At one end of a flat aluminium beam, a toothed drive belt must be held at a fixed place. It is HTD 8M, 50 mm wide, with the land between its teeth 5 mm above the beam's top, and it pulls inward along the beam with up to 3.8 kN. Measured inward from the beam's end, M6 threads lie at 7 and 26 mm, 30 mm to each side of the belt's middle; their screws also hold a plate that presses on the belt's back. That plate is 5 mm thick, and an 80 mm roller running on the belt's back can stop with its axis 54 mm inward. A cabinet wall stands 15 mm beyond the beam's end. The shop builds 200 a year.

Nothing moves here, so the anchor is a plain toothed plate with four round 6.6 mm holes. It is milled from 6061 bar, 76 mm wide, 48 mm long and 5 mm thick, which sets the belt's land at the required height.

Its length is six belt pitches. At 3.8 kN each tooth carries about 630 N. To fit six teeth clear of the roller, the plate reaches 14 mm past the beam's end, which still leaves 1 mm to the cabinet. The holes are therefore off its middle.

The tooth gaps are closed pockets, 3.6 mm deep and 51.4 mm across, instead of grooves cut right through. That leaves a 12.3 mm rib along each side to carry the pull and to seat the pressing plate metal to metal. Beside a hole, ribs and pocket floor leave about 129 mm2, or 29 MPa at full pull.

CAD program (build123d, mm):

```python
"""Root anchor. The origin is the middle of its underside, on the beam's top 10 mm inward from the beam's end; x runs across the belt, y outward along the beam, z up."""

import math
from collections import namedtuple
from build123d import *

X, Y, Z = Vector(1, 0, 0), Vector(0, 1, 0), Vector(0, 0, 1)
CUT = Mode.SUBTRACT
CLEARANCE = {3: 3.4, 4: 4.5, 5: 5.5, 6: 6.6, 8: 9, 10: 11, 12: 13.5}  # ISO 273
Tooth = namedtuple("Tooth", "pitch land back height groove")  # land and back: from the pitch line
HTD_8 = Tooth(8, 0.7, 1.5, 3.4, 6)
TOOTH_GAP = HTD_8.height + 0.2


def row(first, pitch, count):
    return [first + k * pitch for k in range(count)]


def both(middle, half):
    return (middle - half, middle + half)


def grid(xs, ys, zs):
    """Every combination of the given places; a single number stands for itself."""
    xs, ys, zs = ([v] if isinstance(v, (int, float)) else v for v in (xs, ys, zs))
    return [Vector(x, y, z) for x in xs for y in ys for z in zs]


BEAM_TOP = 346
BELT_W = 50
BELT_LAND = BEAM_TOP + 5
CLAMP_L = (64, 48)
CLAMP_ROWS = ((-20, 20), (-16, 3))
CLAMP_W = 76
CLAMP_HOLES = 30
GAP_PLAY, GAP_CORNER = 1.4, 1.6


def outline(*corners):
    """A closed outline through corners (u, v), or (u, v, radius) where it is rounded."""
    edges, spans = [], []
    for k, corner in enumerate(corners):
        p, radius = Vector(corner[:2]), corner[2] if len(corner) > 2 else 0
        back, on = ((Vector(corners[j % len(corners)][:2]) - p).normalized() for j in (k - 1, k + 1))
        half = math.radians(back.get_angle(on)) / 2
        reach = radius / math.tan(half)
        spans.append((p + back * reach, p + (back + on).normalized() * (radius / math.sin(half) - radius) if radius else None, p + on * reach))
    for (start, middle, end), (following, _, _) in zip(spans, spans[1:] + spans[:1]):
        if middle is not None:
            edges.append(Edge.make_three_point_arc(start, middle, end))
        if (following - end).length > 1e-6:
            edges.append(Edge.make_line(end, following))
    return Wire(edges)


def rect(us, vs, radius=0):
    return outline(*[(us[i], vs[j], radius) for i, j in ((0, 0), (1, 0), (1, 1), (0, 1))])


def prism(axis, span, shape, windows=(), mode=Mode.ADD):
    """Sketches shapes across an axis (X: y, z; Y: x, z; Z: x, y) and extrudes them over the span."""
    plane = Plane.YZ if axis is X else Plane.XZ if axis is Y else Plane.XY
    shapes = shape if isinstance(shape, list) else [shape]
    with BuildSketch(Plane(axis * min(span), plane.x_dir, plane.z_dir)) as sketch:
        add([Face(s, list(windows)) for s in shapes])
    extrude(sketch.sketch, amount=abs(span[1] - span[0]), dir=axis, mode=mode)


def block(xs, ys, zs, mode=Mode.ADD):
    prism(Z, zs, rect(xs, ys), mode=mode)


def rounds(points, way, d, length, mode=Mode.ADD):
    """Cylinders from the points along a way."""
    add([Solid.make_cylinder(d / 2, length, Plane(Vector(p), z_dir=way)) for p in points], mode=mode)


def grooves(tooth, span, land, deep):
    """The tooth gaps of a belt clamp, as pairs of spans (along, depth)."""
    middles = row(span[0] + tooth.pitch / 2, tooth.pitch, round((span[1] - span[0]) / tooth.pitch))
    return [(both(m, tooth.groove / 2), (land, land + deep * (tooth.height + 0.2))) for m in middles]


def toothed_plate(length):  # the tooth gaps are pockets, so that a rib along each side carries the belt's pull and seats the clamp
    land = BELT_LAND - BEAM_TOP
    block(both(0, CLAMP_W / 2), both(0, length / 2), (0, land))
    prism(Z, (land - TOOTH_GAP, land), [rect(both(0, (BELT_W + GAP_PLAY) / 2), along, GAP_CORNER) for along, _ in grooves(HTD_8, both(0, length / 2), land, -1)], mode=CUT)


with BuildPart() as part:
    toothed_plate(CLAMP_L[1])
    rounds(grid(both(0, CLAMP_HOLES), CLAMP_ROWS[1], 0), Z, CLEARANCE[6], BELT_LAND - BEAM_TOP, CUT)

result = part.part
```
